This hollow bolt fastens the brake hose to a motorcycle's hand pump and carries the fluid into it.

Measure from the underside of the head. First comes a sealing washer, 1 mm thick, 10 x 14; then the hose eye, 7 to 10 mm thick and usually 8, with its fluid groove at mid-thickness; then a second washer. After that comes the port, M10 x 1 in cast aluminium, tapped 14 mm deep. At least 7 mm of thread must engage with every eye.

Tightening torque is 23 N m, which pulls about 11.5 kN. Pressure is 54 bar in use and 100 bar at proof, with DOT 4 fluid. The head sits in the open on the handlebar, in rain and road spray, and the driver must not slip out of it. Make 20,000 a year.

Aluminium threads need length, so the bolt is 20 mm under the head. With two washers it enters 11 mm for a 7 mm eye and 8 mm for a 10 mm one, never reaching the 14 mm depth.

A 4 mm bore runs up from the tip and meets a 3 mm cross hole 5 mm below the head, the middle of an 8 mm eye. That is the weakest section, about 40 mm² on a 9.35 mm neck. The clamping pull gives 11,500 / 40 = 290 MPa, against 640 at yield for class 8.8.

23MnB4 is headed with the socket formed in the blow, the thread is rolled, and the holes are drilled before hardening. A T40 six-lobed socket, 3.3 mm deep, gives the driver a firm hold and leaves 4 mm of metal above the bore. The 15 mm head covers the washer. A zinc flake coat resists the spray.

The model, in FreeCAD:

```python
"""Banjo bolt."""

import math
import FreeCAD as App
import Part
from FreeCAD import Vector

OUTLET_THREAD = 10
HOSE_EYE = 8
POINT = 1 / math.tan(math.radians(59))  # depth of a drill's point for each mm of radius
BANJO_HEAD_D, BANJO_HEAD_H, BANJO_HEAD_ROUND = 15, 5.5, 3.6
BANJO_L, BANJO_THREAD, BANJO_BORE, BANJO_CROSS = 20, 12.5, 4, 3
SOCKET_D, SOCKET_DEPTH = 6.75, 3.3  # T40
RING_T = 1


def turned(*profile):
    """A round solid about z from its (radius, z) outline."""
    points = [Vector(r, 0, z) for r, z in profile]
    face = Part.Face(Part.makePolygon(points + points[:1]))
    return face.revolve(Vector(0, 0, 0), Vector(0, 0, 1), 360)


def six_lobes():
    lobes = Part.makeCylinder(SOCKET_D / 2, SOCKET_DEPTH)
    for i in range(6):
        flute = Part.makeCylinder(0.19 * SOCKET_D, SOCKET_DEPTH, Vector(0.55 * SOCKET_D, 0, 0))
        flute.rotate(Vector(0, 0, 0), Vector(0, 0, 1), 60 * i)
        lobes = lobes.cut(flute)
    corners = [e for e in lobes.Edges if isinstance(e.Curve, Part.Line)]
    return lobes.makeFillet(0.5, corners)


BANJO_NECK_R = (OUTLET_THREAD - 0.65) / 2
BANJO_NECK = [(BANJO_NECK_R, -2.5), (OUTLET_THREAD / 2, -1.8), (OUTLET_THREAD / 2, 0)]
BANJO_EYE = RING_T + HOSE_EYE / 2
BANJO_BORE_DEPTH = BANJO_L - BANJO_EYE + 2

crest, head = OUTLET_THREAD / 2, BANJO_HEAD_D / 2
bolt = turned((0, -BANJO_L), (crest - 0.6, -BANJO_L), (crest, 0.6 - BANJO_L), (crest, BANJO_THREAD - BANJO_L), (BANJO_NECK_R, BANJO_THREAD - BANJO_L),
              *BANJO_NECK, (head, 0), (head, BANJO_HEAD_H), (0, BANJO_HEAD_H))
top = max(bolt.Faces, key=lambda f: f.CenterOfMass.z)
bolt = bolt.makeFillet(BANJO_HEAD_ROUND, top.Edges)

socket = six_lobes().translated(Vector(0, 0, BANJO_HEAD_H - SOCKET_DEPTH))

# the bore comes up from the thread's end and stops in the drill's point
bore_end = BANJO_BORE_DEPTH - BANJO_L
bore = turned((0, -BANJO_L), (BANJO_BORE / 2, -BANJO_L), (BANJO_BORE / 2, bore_end), (0, bore_end + BANJO_BORE / 2 * POINT))

cross = Part.makeCylinder(BANJO_CROSS / 2, 2 * head, Vector(-head, 0, -BANJO_EYE), Vector(1, 0, 0))

result = bolt.cut(socket).cut(bore).cut(cross)
Part.show(result)
```
